- The free-running front wheel of a robot vacuum cleaner, in a fork that swivels.
- Axle: steel, 3 mm diameter, 9 mm above the floor, with shoulders 13 mm apart. Wheel and axle are pulled out together to remove hair.
- Fork: legs 13.3 mm apart at the axle; its underside is 10.5 mm above the axle.
- Load: usually a few newtons, and the whole 26 N if the robot comes down nose first.
- Speed: 0.3 m/s, often while swivelling on the spot.
- Hard floors, which it must not scratch, and carpet. Hair, grit and damp; no lubricant.
- 60,000 a year.

With the axle 9 mm up, the wheel is 18 mm in diameter and turns at about 320 rpm. It runs dry on steel, so it is moulded in nylon (PA6), which is tough and slides well. Even the full 26 N presses on the bore with only 26/(3 × 13) = 0.7 MPa.

The tread is crowned: 9 mm radius in the middle and 7 mm at the edges. It touches hard floor on a narrow band and so swivels with little scrubbing, while its 13 mm width carries it on carpet.

Solid nylon of this size would sink and cool slowly. A ring-shaped recess, 5.5 mm deep, in each side leaves a 2 mm web, where the mould parts. The hub keeps the full 13 mm length, so the wheel tilts by less than 1° on its axle. The bore is 3.2 mm, with clearance for moulding tolerance and fine dust; damp swells the hub as a whole and so widens the bore slightly.

CAD program (CadQuery, mm):

```python
"""Caster wheel: origin in its middle, z along its axle."""

import math
import cadquery as cq

DRAFT = 1.0
PLAY = 0.2
CASTER_D = 18
CASTER_W = 13
CASTER_AXLE_D = 3


def lean(height, angle=DRAFT):
    return height * math.tan(math.radians(angle))


def turned(*points):
    """A section of points (r, z), revolved about z."""
    return cq.Workplane("XZ").polyline(points).close().revolve(360, (0, 0, 0), (0, 1, 0))


r, half = CASTER_D / 2, CASTER_W / 2
wheel = (
    cq.Workplane("XZ")
    .moveTo(r - 2, -half)
    .threePointArc((r, 0), (r - 2, half))
    .lineTo(0, half)
    .lineTo(0, -half)
    .close()
    .revolve(360, (0, 0, 0), (0, 1, 0))
)

# ring pockets on both sides, narrowing toward the web
outer, inner = (CASTER_D - 6.2) / 2, (CASTER_AXLE_D + 2.4) / 2
slope = lean(half - 1)
pocket = turned((inner + slope, 1), (outer - slope, 1), (outer, half), (inner, half))
wheel = wheel.cut(pocket).cut(pocket.mirror("XY"))

# axle bore, with a lead-in at the top
bore_r, lead = (CASTER_AXLE_D + PLAY) / 2, 0.3
bore = turned((0, -half), (bore_r, -half), (bore_r, half - lead), (bore_r + lead, half), (0, half))
wheel = wheel.cut(bore)

result = wheel
```
